At the hip of a robot's leg, one fitting ties together the thigh tube and two pivots. Four are needed a year.

Put the zero at the hip pivot. Here the fitting turns on a fixed 6 mm pin, in a flanged bush 8 mm outside that fills 10 mm of thickness. A second 6 mm pin, parallel to the first, stands 24 mm along the thigh and is pressed into your part; a short link turns on it above the upper face. Beyond it the thigh continues as an aluminium tube, 6.35 mm outside, cut to suit.

A ring-shaped sensor, 16 mm across, sits on the upper face round the hip pivot. An M2 screw holds its lug, 11 mm from the pivot.

The leg bends the fitting out of the plane of its motion with up to 4 N m in walking, and 11 N m if the foot catches. The tube's far end carries another pivot, which has to be parallel to yours. The leg swings fast, so keep the part light.

This is a round bar with flats: turned from 7075-T6, then milled 10 mm thick and 12 mm wide, with its cross holes drilled from the flats. For four pieces that is less work than milling the whole shape from a block.

The weakest section is the tube socket's wall at its cross hole. Without the tube inside, 159/4.4 = 36 mm³ remains, and 11 N m makes about 305 MPa; 7075-T6 yields at 503.

The second pin's seat goes in 9 mm from the upper face, with a 2 mm hole through its floor for the air. The sensor's M2 thread lies between the two pivots, where the metal is solid.

Past the second pin the bar narrows to 9 mm round a socket 16 mm deep. Its 6.5 mm bore leaves a film for epoxy. A 2 mm cross hole runs parallel to the pivots. The spring pin in it keeps both ends of the thigh in line while the glue sets, and holds them afterwards.

CAD program (CadQuery, mm):

```python
"""Thigh head. The origin is on the hip pivot's axis, at mid-thickness. The pivots lie along y, the upper face is y = +5, and the tube leaves along +z."""

import math
import cadquery as cq

THREAD_PITCH = {2: 0.4, 3: 0.5, 4: 0.7, 5: 0.8, 6: 1.0}
DRILL_POINT = 118
SOCKET_D = 6.5
ball, shank, thick, wide = 16, 9, 10, 12
side = 24
EYE_L, SOCKET_L = 22, 16
TUBE_PIN_D = 2
TUBE_PIN_Z = 4
PIVOT_D = 6
SEAT_LEAD = 0.3
PIN_SEAT = 9
VENT_D = 2
BUSH_D = 8
RING_POT_LUG = 11
POT_SCREW_D, POT_SCREW_L = 2, 5

# The ball is drawn out into a capsule; SOCKET_L is the depth of the tube's seat.
r, neck_r, seat = ball / 2, shank / 2, SOCKET_D / 2
neck, end = side + math.sqrt(r**2 - neck_r**2), side + EYE_L
half = math.acos(neck_r / r) / 2

part = (
    cq.Workplane("XZ")
    .moveTo(0, -r)
    .threePointArc((r * math.sqrt(0.5), -r * math.sqrt(0.5)), (r, 0))
    .lineTo(r, side)
    .threePointArc((r * math.cos(half), side + r * math.sin(half)), (neck_r, neck))
    .lineTo(neck_r, end - 0.3)
    .lineTo(neck_r - 0.3, end)
    .lineTo(seat + 0.3, end)
    .lineTo(seat, end - 0.3)
    .lineTo(seat, end - SOCKET_L)
    .lineTo(0, end - SOCKET_L)
    .close()
    .revolve(360, (0, 0), (0, 1))
    .intersect(cq.Workplane("XY").box(wide, thick, 10 * ball))
)

# On the upper face, with local x along the tube
upper = cq.Workplane("ZX", origin=(0, thick / 2, 0))

# Bush seat and pin seat, each with its lead-in
part = part.copyWorkplane(upper).hole(BUSH_D)
part = part.copyWorkplane(upper).pushPoints([(side, 0)]).hole(PIVOT_D, PIN_SEAT)
part = (
    part.faces("<Y or >Y")
    .edges("%CIRCLE")
    .filter(lambda e: e.radius() < BUSH_D / 2 + SEAT_LEAD)
    .chamfer(SEAT_LEAD)
)

# A pivot pin is pressed to the floor of its seat. The air leaves by a hole in that floor.
part = part.copyWorkplane(upper).pushPoints([(side, 0)]).hole(VENT_D)

# Parallel to the pivot, so that the pins at a tube's two ends clock its eyes to each other.
part = part.copyWorkplane(upper).pushPoints([(end - SOCKET_L + TUBE_PIN_Z, 0)]).hole(TUBE_PIN_D)

# The sensor's lug lies toward the tube. Its screw hole is tapped, and the drill goes deeper than the thread.
core = (POT_SCREW_D - THREAD_PITCH[POT_SCREW_D]) / 2
deep = POT_SCREW_L + 2 * THREAD_PITCH[POT_SCREW_D]
point = core / math.tan(math.radians(DRILL_POINT / 2))
pot_screw = (
    cq.Workplane("XY", origin=(0, thick / 2, RING_POT_LUG))
    .polyline([
        (0, 0),
        (POT_SCREW_D / 2, 0),
        (POT_SCREW_D / 2, -POT_SCREW_L),
        (core, -POT_SCREW_L),
        (core, -deep),
        (0, -deep - point),
    ])
    .close()
    .revolve(360, (0, 0), (0, 1))
)

result = part.cut(pot_screw)
```
